A drone's flight controller needs a flat seat above the hub, under the cover.

The controller weighs 85 g and has a base of 84 x 48 mm, which is glued on with a foam pad of the same size. Four posts carry the seat, with M3 threads at (±73, ±42) from its centre. Leads pass the seat upright: 2 mm ones centred 84 mm out along the long axis, and 3 mm ones centred 52 mm out along the short axis. They must not be touched.

A hard landing brings 7.5 times the weight, about 6 N from the controller. Some spray gets under the cover. The yearly number is 200.

The leads leave a room of about 166 x 101 mm, and the posts need 146 x 84 mm between hole centres. A plate of 156 x 96 mm suits both, with 6 mm corners. It is cut flat from 1.5 mm 7075-T6 and anodised against the damp.

The load is small. Two windows of 20 x 60 mm, one beyond each end of the pad, therefore save about 10 g. They start 5 mm past the controller, so the foam keeps its full seat. Beside a window 36 mm of width remains. With 3.1 N on each end, 26 mm from the posts, the stress there is about 6 MPa. The four holes are 3.4 mm, clear for M3.

CAD program (build123d, mm):

```python
"""Shelf."""

from build123d import *

CLEAR = {3: 3.4, 4: 4.5, 5: 5.5}
SHELF_WINDOW = (20, 60)
SHELF_WINDOW_X = 57
SHELF_SIZE, SHELF_T, SHELF_POST = (156, 96), 1.5, (73, 42)
SIDES = (-1, 1)


def corners(x, y):
    return [(i * x, j * y) for i in SIDES for j in SIDES]


def drilled(places, d, depth=None):
    with Locations(*places):
        Hole(d / 2, depth)


def slab(size, thickness, corner=3):
    with BuildPart() as part:
        with BuildSketch():
            RectangleRounded(*size, corner)
        extrude(amount=thickness)
    return part.part


with BuildPart() as shelf:
    add(slab(SHELF_SIZE, SHELF_T, 6))
    with GridLocations(2 * SHELF_WINDOW_X, 0, 2, 1):
        add(slab(SHELF_WINDOW, SHELF_T, 6), mode=Mode.SUBTRACT)
    drilled(corners(*SHELF_POST), CLEAR[3])

result = shelf.part
```
